A vacuum lifter for glass needs a member that ties its two beams together and also stores vacuum, at least 0.8 l at up to 73 kPa below ambient; 200 are needed a year. The beams' facing sides are 360 mm apart and 60 mm high. From the member's middle, x runs along it, downwards when the lifter hangs, y towards an equipment box and z away from the glass. The box wall stands 3 mm off its +y face. A 22 mm pipe carries another air line straight through along y at x = 0. A 22 mm port boss enters from the box side at x = 44, and a 22 mm drain boss from below; water must gather near the drain lying and hanging. Caps 4 mm thick close the ends, set in 4 mm. The member carries 1 kN along x, and bending of 83 N·m about y and 230 N·m about z.

Square S235 tube, 60 mm with a 4 mm wall, matches the beams' height and is sawn to 360 mm. Between the caps it encloses 344 mm of a 52 mm bore, about 0.9 l after the pipe. Bending gives (83 + 230) x 1000 / 14,900 = 21 MPa, and full vacuum bends the flat walls by 0.1 x 52² / 12 / (4² / 6) = 8 MPa, so tightness matters more than strength.

All holes are 22.25 mm, a slip fit for pipe and bosses before their seal welds. The two on the box side have 90-degree grooves, 28 mm wide and 3 mm deep. The weld lies in them, where a raised fillet would foul the box wall.

The drain hole is in the bottom wall at x = 150, near the end that hangs lowest. Lying, the tube can empty; hanging, water stays in the last 15 mm. The port at x = 44 then stays 106 mm above it.

CAD program (CadQuery, mm):

```python
"""Near cross tube. The box lies on its +y side."""

import cadquery as cq

TUBE, TUBE_R = 60, 6
TUBE_WALL = 4
CUP_X = 210
CROSS_L = 2 * CUP_X - TUBE
RESERVE_X, DRAIN_X = 44, 150  # each reserve's drain is at its lowest corner, lying or hanging, and its port well above
BOSS_HOLE = 22.25
GROOVE_D = 28

bore = (
    cq.Workplane("XY")
    .box(CROSS_L, TUBE - 2 * TUBE_WALL, TUBE - 2 * TUBE_WALL)
    .edges("|X")
    .fillet(TUBE_R - TUBE_WALL)
)
tube = cq.Workplane("XY").box(CROSS_L, TUBE, TUBE).edges("|X").fillet(TUBE_R).cut(bore)

for x, depth in ((0, TUBE), (RESERVE_X, TUBE / 2)):
    tube = (
        tube.copyWorkplane(cq.Workplane("ZX", origin=(0, TUBE / 2, 0)))
        .pushPoints([(0, x)])
        .cskHole(BOSS_HOLE, GROOVE_D, 90, depth)
    )

tube = (
    tube.copyWorkplane(cq.Workplane("XY"))
    .pushPoints([(DRAIN_X, 0)])
    .hole(BOSS_HOLE, TUBE)
)

result = tube
```
